This body holds the parts of a shoulder motor together and joins them to the gearhead. z = 0 is the gearhead's face; z runs away from it.

- Gearhead: 80 mm pilot bore; four M5 on a 126 mm circle, at 45°.
- Front bearing 17 × 35 × 10, from z = −3.2. A ring clamps it with three M3 on a 44 mm circle.
- Stator: steel stack 100 mm across, z = 22 to 80, with a slot for an M4 set screw. Its windings are 92 mm across and 10 mm longer at each end; they need 3 mm of air.
- End shield: 3 mm spigot in the stator's bore, four M4 on a 108 mm circle.
- Cable plug: M16 × 1.5, 6 mm long, on a 20 mm seat at z = 85. Its metal shell earths this body; the motor runs on 325 V DC.

Peak torque is 9.6 N m. Up to 130 W of heat must leave without a fan. The motor may warm by 85 K and goes in through a rounded opening 134 mm high. Yearly number: 1500.

Heat and concentric seats decide this part. I turn it from 6061 bar, which conducts well, and anodise it black so that it sheds heat. The plug's thread and flat are masked, because the oxide would insulate the body from earth; so are the bearing seat, the spigot and the stator's bore, whose fits it would tighten.

The stator is shrunk into a 99.9 mm bore. Aluminium outgrows steel by about 0.0116 mm per 10 K on 100 mm, so the 0.1 mm of interference lasts for 86 K. An M4 set screw in the stack's slot is the safeguard. The wall round the stack is 8 mm.

Bearing seat and 3 mm spigot are turned in one chucking, so the rotor runs true with the gearhead. The seat's floor leaves 0.2 mm of the bearing proud for the clamping ring. A 98 mm room gives the front winding its 3 mm of air, and the length of 96 mm does so behind.

The 8 mm flange is 137 mm round, too large for the opening, so it is milled to 117 mm square and keeps its bolt corners. A flat 1.5 mm deep seats the plug.

The model, in build123d:

```python
"""Housing of a shoulder motor, with a square flange and a spigot for its gearhead. The sizes and branches for a wrist motor, which has a skirt instead, don't shape this part."""

import functools
import math
from types import SimpleNamespace as Sizes
from build123d import *

FIT = 0.04                       # comes off each pilot
BALL_GRIP = 0.008
LEAD = 0.5                       # lead-in chamfer
PITCH = {3: 0.5, 4: 0.7, 5: 0.8, 6: 1, 8: 1.25, 10: 1.5, 12: 1.75}
CLEAR = {3: 3.4, 4: 4.5, 5: 5.5, 6: 6.6}
EARTH_THREAD = 6
BEARING_CAP_THREAD = 6


def circle_of(pcd, count, start=0):
    return [(pcd / 2 * math.cos(math.radians(start + 360 * k / count)), pcd / 2 * math.sin(math.radians(start + 360 * k / count))) for k in range(count)]


SHOULDER_MOTOR = Sizes(flange_d=137, square=117, flange_t=8, bolt=5, bolt_l=20, bolts=circle_of(126, 4, 45), spigot_d=80, spigot_l=3, skirt=0, d=116,
                       front=(17, 35, 10), rear=(15, 32, 9), stator_d=100, shrink=0.1, air_d=50, stack=58, winding=10, seat_d=22, journal_out=2.8,
                       stub_d=14, stub_from=-24, key=(5, 14), key_at=-15, shield_t=12, screw=4, screw_l=20, thread=10, screws=circle_of(108, 4, 45), lead_d=16, lead_side=-1,
                       brake_d=78, brake_l=24, brake_shaft=12, brake_screws=circle_of(66, 3, 60), brake_screw_l=25, earth=[], flat_at=56.5)
WRIST_MOTOR = Sizes(flange_d=84, flange_t=5, bolt=4, bolt_l=35, bolts=circle_of(77, 6, 30), spigot_d=70, spigot_l=0, skirt=13, d=63,
                    front=(12, 28, 8), rear=(8, 22, 7), stator_d=50, shrink=0.06, air_d=28, stack=30, winding=8, seat_d=13, journal_out=-0.5,
                    stub_d=9, stub_from=-19.7, key=(3, 10), key_at=-8, shield_t=9, screw=3, screw_l=16, thread=9, screws=circle_of(56.5, 4, 45), lead_d=8, lead_side=1,
                    brake_d=48, brake_l=20, brake_shaft=7, brake_screws=circle_of(39, 3, 60), brake_screw_l=20, earth=circle_of(76, 1, 120), flat_at=37)
FLOAT = 1
LIP, LIP_T, SHIELD_SPIGOT, STATOR_STEP = 2.5, 2, 3, 1  # the rim behind a bearing; the end shield's pilot; the shoulder under the stack
BEARING_CAP = Sizes(t=3.04, proud=0.2, over=2, screws_out=4.5, rim=11, screw=(3, 8))  # over, screws_out, rim: from the bearing's outside
AIR = 3                          # from the end windings to any metal, for 4 kV impulse
STATOR_SCREW = (4, 8)
MOTOR_PLUG = Sizes(shank=6, d=22, rise=22, reach=70)  # angled M17 receptacle with its plug
for m in (SHOULDER_MOTOR, WRIST_MOTOR):
    m.front_at = -m.spigot_l - BEARING_CAP.proud
    m.journal_at = m.front_at - m.journal_out
    m.wall_at = m.front[2] + LIP_T - m.spigot_l
    m.cap_screws = circle_of(m.front[1] + 2 * BEARING_CAP.screws_out, 3)
    m.stack_at = m.wall_at + AIR + m.winding
    m.length = m.stack_at + m.stack + m.winding + AIR + SHIELD_SPIGOT
    m.winding_r = m.stator_d / 2 - STATOR_STEP - AIR
    m.rear_at = m.length + m.shield_t - 2 - FLOAT - m.rear[2]
    m.brake_at = m.length + m.shield_t
    m.brake_pilot = m.rear[1] - 2 * LIP
    m.encoder_at = m.brake_at + m.brake_l
    m.lead_at = m.stack_at + m.stack + m.winding / 2
    m.flat_for_plug = m.lead_at - MOTOR_PLUG.d / 2 - 1
    m.key_floor = m.stub_d / 2 - 0.6 * m.key[0]
    m.flat = m.brake_shaft / 2 - 0.08 * m.brake_shaft
    m.flat_from = m.brake_at + 2
LOW = (Align.CENTER, Align.CENTER, Align.MIN)
HIGH = (Align.CENTER, Align.CENTER, Align.MAX)


def outline(*points, plane=Plane.XZ):
    """A closed outline of (radius, height) corners; a third number is a chamfer on that corner."""
    corners = []
    for k, (x, y, *bevel) in enumerate(points):
        here = Vector(x, y)
        corners += [here + (Vector(*points[n % len(points)][:2]) - here).normalized() * bevel[0] for n in (k - 1, k + 1)] if bevel else [here]
    with BuildSketch(plane) as sketch:
        with BuildLine():
            Polyline(*corners, close=True)
        make_face()
    return sketch.sketch


def tap_drill(d):
    return round(d - PITCH[d] + 0.001, 1)


def drill_depth(d, thread):
    return thread + 2 * PITCH[d]


@functools.cache
def tapped(d, thread):
    """A blind tapped hole, from z = 0 downward, with the drill's run-out and point."""
    r, deep = tap_drill(d) / 2, drill_depth(d, thread)
    with BuildPart() as hole:
        revolve(outline((0, 0), (d / 2, 0), (d / 2, -thread), (r, -thread), (r, -deep), (0, -deep - r * math.tan(math.radians(20)))), Axis.Z)
    return hole.part


def lead_seat(m, radius):
    """Where the leads pass a motor's wall; z points outward."""
    return Pos(m.lead_side * radius, 0, m.lead_at) * Rot(0, 90 * m.lead_side, 0)


def stator_screw_seat(m, radius):
    return Pos(0, radius, m.stack_at + m.stack / 2) * Rot(-90, 0, 0)


big = SHOULDER_MOTOR
m = big

seat, stator, flange, floor = (m.front[1] - BALL_GRIP) / 2, (m.stator_d - m.shrink) / 2, m.flange_d / 2, m.front_at + m.front[2]
if m.skirt:
    front = [(seat, 0, LEAD), (m.spigot_d / 2, 0), (m.spigot_d / 2, -m.skirt, LEAD), (flange, -m.skirt, LEAD)]
else:
    front = [(seat, -m.spigot_l, LEAD), ((m.spigot_d - FIT) / 2, -m.spigot_l, LEAD), ((m.spigot_d - FIT) / 2, 0), (flange, 0, LEAD)]
with BuildPart() as housing:
    revolve(outline(*front, (flange, m.flange_t, LEAD), (m.d / 2, m.flange_t), (m.d / 2, m.length, LEAD), (stator, m.length, LEAD), (stator, m.stack_at),
                    (m.winding_r + AIR, m.stack_at), (m.winding_r + AIR, m.wall_at), (seat - LIP, m.wall_at), (seat - LIP, floor), (seat, floor)), Axis.Z)
    if not m.skirt:
        Box(m.square, m.square, 2 * m.length, mode=Mode.INTERSECT)
    with Locations(*(Pos(x, y, -m.spigot_l) * Rot(180, 0, 0) for x, y in m.cap_screws)):
        add(tapped(BEARING_CAP.screw[0], BEARING_CAP_THREAD), mode=Mode.SUBTRACT)
    with Locations(*((x, y, m.flange_t) for x, y in m.bolts)):
        Cylinder(CLEAR[m.bolt] / 2, m.flange_t + m.skirt, align=HIGH, mode=Mode.SUBTRACT)
    with Locations(*((x, y, m.length) for x, y in m.screws)):
        add(tapped(m.screw, m.thread), mode=Mode.SUBTRACT)
    with Locations(lead_seat(m, 0)):  # tapped for the plug
        Cylinder(m.lead_d / 2, m.d, align=LOW, mode=Mode.SUBTRACT)
    with Locations(stator_screw_seat(m, 0)):
        Cylinder(STATOR_SCREW[0] / 2, m.d, align=LOW, mode=Mode.SUBTRACT)
    for x, y in m.earth:
        with Locations((x, y, m.flange_t)):
            add(tapped(4, EARTH_THREAD), mode=Mode.SUBTRACT)
    # a flat on the body, for the plug
    with Locations((-m.flat_at, 0, -m.skirt if m.skirt else m.flat_for_plug)):
        Box(m.flange_d, m.flange_d, m.length, align=(Align.MAX, Align.CENTER, Align.MIN), mode=Mode.SUBTRACT)

result = housing.part
```
